In our cable tie gun a thumb lever pushes a hardened blade through its bent-down heel. I want a rolling contact there, since the lever swings while the blade slides, and the contact point shifts by more than a millimetre under 345 N. The part runs on a steel pin of 4.8 mm, between two cheeks 21.8 mm apart. The heel is 12.5 mm wide and centred. The nearest wall is 4.3 mm from the pin's axis. Grease at assembly is all the care it will get. Quantity: 20,000 a year.

A plain sleeve is enough: 7 mm outside, 5 mm bore, 21 mm long. The bore gives 0.2 mm of running play on the pin. The outside leaves 0.8 mm to the nearest wall, and the 1 mm wall is thick enough to take a hardened case.

Running nearly the full width between the cheeks, with 0.4 mm a side, it stays centred on the heel without washers or collars.

It is turned, drilled, reamed and parted from free-cutting steel bar, 11SMnPb30, in one chucking. Then it is case-hardened, because it rolls against a hardened blade, and ground on the outside. Chamfers of 0.2 mm take the sharp edges off the outside at both ends. The bore's edges have no chamfer and are deburred before hardening.

The part in CadQuery (millimetres):

```python
"""Roller."""

import cadquery as cq

LOWER_W = 21
PIN_HOLE = 5
ROLLER_D, ROLLER_L, ROLLER_EDGE = 7, LOWER_W, 0.2

result = (
    cq.Workplane("XY")
    .circle(ROLLER_D / 2)
    .extrude(ROLLER_L / 2, both=True)
    .edges("%CIRCLE")
    .chamfer(ROLLER_EDGE)
    .faces(">Z")
    .workplane()
    .hole(PIN_HOLE)
)
```
